- Left one, seen from the front of the cart, of two uprights that carry the push handle of a hand-pushed cart. Whoever pushes has it on the right.
- Datum: the centre of a 22 mm cable hole in the flat, level top of a 12 mm steel shoe. The post stands over this hole.
- At the top it meets the handle's crossbar, a steel tube 50 wide, 30 high and 2 thick. The two centre lines cross 873 mm above the datum and 218 mm behind it. The bar runs inwards from there and is tilted back with the handle. Its end can be cut to suit.
- A brake cable of 4 mm runs from the bar down to the shoe, in bends of 50 mm radius or more, out of sight.
- Load: a shove of 400 N on the middle of the bar, shared by both uprights.
- Indoors, in daily use; 30 a year.

Half the shove is 200 N, and 873 mm below the bar it makes 175 N m at the foot. I use the bar's own steel tube, 50 x 30 x 2, with the 50 side in the direction of the push. That gives about 45 MPa, well under the 235 at which the steel yields.

- The offsets of 873 and 218 mm make a lean of 14° and a length of 900 mm on the centre line.
- The top is mitred at 45°. With equal sections the corner closes all round, leaves no open tube end, and lets the cable pass from bar to post inside.
- The foot is cut at the 14° lean, so it stands flat on the shoe for its weld.

Two saw cuts make the whole part, with no holes or bends. It is TIG welded to the bar and shoe, and powder coated with the finished handle.

CAD program (build123d, mm):

```python
"""Left post, seen from the cart's front. Origin where its centre line crosses the bar's, not at the shoe; the tube runs down -z, x points to the rear and y outwards."""

from build123d import *

Z = Vector(0, 0, 1)
LEAN = 14
TUBE_W = 50
TUBE_H = 30
TUBE_WALL = 2
TUBE_R = 4
POST_L = 900  # foot to the middle of the bar


def outline(plane, points, radius=0):
    """A closed sketch. A third number in a point rounds that corner; radius rounds the others."""
    with BuildSketch() as sketch:
        with BuildLine():
            Polyline(*[p[:2] for p in points], close=True)
        make_face()
        for p in points:
            if r := p[2] if len(p) > 2 else radius:
                fillet(sketch.vertices().sort_by_distance((p[0], p[1], 0))[0], r)
    face = sketch.face()
    return plane * (face if face.normal_at().Z > 0 else -face)


def panel(plane, u, v, radius=0):
    return outline(plane, [(u[0], v[0]), (u[1], v[0]), (u[1], v[1]), (u[0], v[1])], radius)


def level(z):
    return Plane.XY.offset(z)


def tube_section(plane, w, h):
    return panel(plane, (-w / 2, w / 2), (-h / 2, h / 2), TUBE_R) - panel(plane, (TUBE_WALL - w / 2, w / 2 - TUBE_WALL), (TUBE_WALL - h / 2, h / 2 - TUBE_WALL), TUBE_R - TUBE_WALL)


side = 1

with BuildPart() as post:
    extrude(tube_section(level(TUBE_H), TUBE_W, TUBE_H), amount=POST_L + 2 * TUBE_H, dir=-Z)
    split(bisect_by=Plane((0, 0, 0), z_dir=(0, side, -1)))
    split(bisect_by=Plane((0, 0, -POST_L), z_dir=Z.rotate(Axis.Y, -LEAN)))

result = post.part
```
